Under a pool cleaner, two impellers turn at 100 rpm about upright axes and bring dirt to the inlet. Between the brushes of each impeller, two blades should push leaves and grit along. Please design the blade.

It fits a slot in the impeller's carrier plate: 3 mm wide, from radius 16 to 28, through the plate from 16 to 19 mm above the floor. It has to go in from below by hand and stay there. Above the plate the impeller's dome rises from radius 13 at 19 mm to radius 29 at 31 mm. The inlet's edge stands at radius 62.8.

The blade must not drag on the floor. If a stone jams it, the turbine can press with about 16 N at a radius of 35 mm. Chlorinated water; 400,000 a year.

A stiff blade would pass the jam on to the gears. In TPU it bends away from a stone, and the same softness lets it snap into its slot without a screw.

It is a flat moulding 3 mm thick, which fills the slot, so the tool is two plain halves. The tang is 12 mm long, like the slot. Above the plate a lip of 1.4 mm at each end holds it; sloping shoulders squeeze the lips together as the fin is pushed up. The head is only 2.6 mm high and stays under the dome.

Below the plate the blade widens from radius 11 to 40, so it sweeps well beyond its slot and still stays far inside the inlet's edge. Its lower edge runs 2 mm above the floor from radius 31 to 38, and rises inward to 5 mm at radius 18: near enough to move leaves, with no drag on the turbine.

CAD program (OpenSCAD, mm):

```openscad
// Fin.

$fn = 96;

CARRIER_Z = 16;
CARRIER_THICK = 3;
FIN_TIP = 2;  // the fins clear the floor
FIN_LIP = 1.4;
FIN_R = 22;  // two fins and two brushes to an impeller
FIN_TANG = 12;
FIN_THICK = 3;

function unit(v) = v / norm(v);

// The arc of radius r that rounds corner b of a counterclockwise outline, between a and c.
function arc(a, b, c, r) =
    let (
        into = unit(b - a),
        out = unit(c - b),
        turn = atan2(cross(into, out), into * out),
        centre = b - into * r * tan(turn / 2) + r * [-into.y, into.x],
        start = atan2(into.y, into.x) - 90,
        steps = ceil($fn * turn / 360)
    )
    [for (i = [0 : steps]) centre + r * [cos(start + turn * i / steps), sin(start + turn * i / steps)]];

// An outline through points [u, v] or [u, v, corner radius], counterclockwise.
module outline(points) {
    n = len(points);
    corners = [for (p = points) [p[0], p[1]]];
    polygon([
        for (k = [0 : n - 1])
            each len(points[k]) < 3
                ? [corners[k]]
                : arc(corners[(k + n - 1) % n], corners[k], corners[(k + 1) % n], points[k][2])
    ]);
}

root = FIN_R - FIN_TANG / 2;
tip = FIN_R + FIN_TANG / 2;
top = CARRIER_Z + CARRIER_THICK;

blade = [
    [root - 5, CARRIER_Z],
    [root - 2, 6, 8],
    [tip + 2, FIN_TIP, 6],
    [tip + 12, FIN_TIP, 1.5],
    [tip + 9, 11, 8],
    [tip + 3, CARRIER_Z]
];
tang = [
    [tip, CARRIER_Z],
    [tip, top],
    [tip + FIN_LIP, top],
    [tip + FIN_LIP, top + 0.6],
    [tip - 2, top + 2.6],
    [root + 2.6, top + 2.6],
    [root - FIN_LIP, top + 0.5],
    [root - FIN_LIP, top],
    [root, top],
    [root, CARRIER_Z]
];

module fin() {
    rotate([90, 0, 90])
        linear_extrude(height = FIN_THICK, center = true)
            outline(concat(blade, tang));
}

fin();
```
